This part closes the top of a three-towered printer, carries the filament spool and comes off by hand for service. The origin is the machine's axis. In each tower's frame, with the tower on +y, it meets two upright boards with 6 × 25 mm tabs at x ±15.7, y 130 to 155, and two posts with 12 × 6 mm tabs centred on x ±70, y −156. A #10 thumb screw enters at x −15.7, y 199. The walls below follow a 105 mm radius about points 111 mm out toward each tower, and flat faces 163.5 mm from the axis between them. The spool holder is of 6 mm board, in a frame turned 30°: a post along x from 14 to 82 at y 25, crossed by a brace at x 35. The loaded spool weighs 13 N and hangs at x 122. A 5 mm filament tube passes at x 106, y −14 in that frame. One per machine, 2,000 a year.

Everything here is a hole or slot through one level, which suits 6 mm melamine-faced MDF cut by laser. The outline is a triangle with 109.5 mm corner radii. It overhangs the curved walls by 4.5 mm and the flat faces by 1.5 mm, so small errors in the walls don't show.

Slots 0.3 mm larger than the twelve tabs locate the lid sideways. The three thumb screws, in 5.1 mm holes, only have to hold it down, and it lifts off once they are out.

The spool hangs 40 mm outside the post's foot. A screw at x 54 therefore sees about 13 × 40/28 = 19 N of lift, if the brace is ignored. It and two brace screws get 3.8 mm holes from below. One slot for the post and two for the brace take the side loads. The filament tube has an 8 mm hole, wide enough to thread it through.

CAD program (OpenSCAD, mm):

```openscad
// Lid.

$fn = 96;

TOWERS = [120, 240, 0];  // turn of each tower's frame, in which the tower stands on +y
BOARD = 6;
TRIM_T = 1.5;
TOP_H = 55;
PLAY = 0.3;  // of tabs in slots
HOLE6 = 3.8;
HOLE10 = 5.1;
LOBE_C = 111;
TRIM_R = 105;
PLATE_R = 109.5;
FLAT_Y = LOBE_C / 2 + TRIM_R;  // outer face of the trims' straight tails
POST_Y = FLAT_Y - TRIM_T - BOARD / 2;
POST_TAB = [64, 76];
TOWER_W = 25.4;
HALF = TOWER_W / 2;
CHEEK_T = HALF + BOARD / 2;  // middle of a cheek
IDLER_CHEEK_TAB = [130, 155];
LID_SCREW_R = 199;
FEED_TURN = 30;
SPOOL_Y = 25;
BRACE_X = 35;
BRACE_SCREW = 42;
BRACE_TAB = [54, 68];
SPOOL_SCREW_X = 54;
SPOOL_TAB = [66, 80];
FILAMENT_AT = [106, -14];
FILAMENT_TUBE = [3, 5, 2 * BOARD + TOP_H + 16];

function across(middle, thickness = BOARD) = [middle - thickness / 2, middle + thickness / 2];

// A rectangle between two x and two y.
module span(x, y) {
    translate([min(x), min(y)])
        square([max(x) - min(x), max(y) - min(y)]);
}

module holes(d, points) {
    for (p = points)
        translate(p) circle(d = d);
}

// The slot for a tab that spans these x and y.
module slot(x, y) {
    span([min(x) - PLAY / 2, max(x) + PLAY / 2], [min(y) - PLAY / 2, max(y) + PLAY / 2]);
}

// The round-cornered triangle of base and top.
module lobed(radius) {
    offset(r = radius, $fn = 360)
        rotate(90) circle(r = LOBE_C, $fn = 3);
}

linear_extrude(height = BOARD)
    difference() {
        lobed(PLATE_R);
        for (turn = TOWERS)
            rotate(turn) {
                for (s = [-1, 1]) {
                    slot(across(s * CHEEK_T), IDLER_CHEEK_TAB);
                    slot(s * POST_TAB, across(-POST_Y));
                }
                holes(HOLE10, [[-CHEEK_T, LID_SCREW_R]]);
            }
        rotate(FEED_TURN) {
            translate([0, SPOOL_Y]) {
                slot(SPOOL_TAB, across(0));
                holes(HOLE6, [[SPOOL_SCREW_X, 0], [BRACE_X, -BRACE_SCREW], [BRACE_X, BRACE_SCREW]]);
                for (s = [-1, 1])
                    slot(across(BRACE_X), s * BRACE_TAB);
            }
            holes(FILAMENT_TUBE[1] + 3, [FILAMENT_AT]);
        }
    }
```
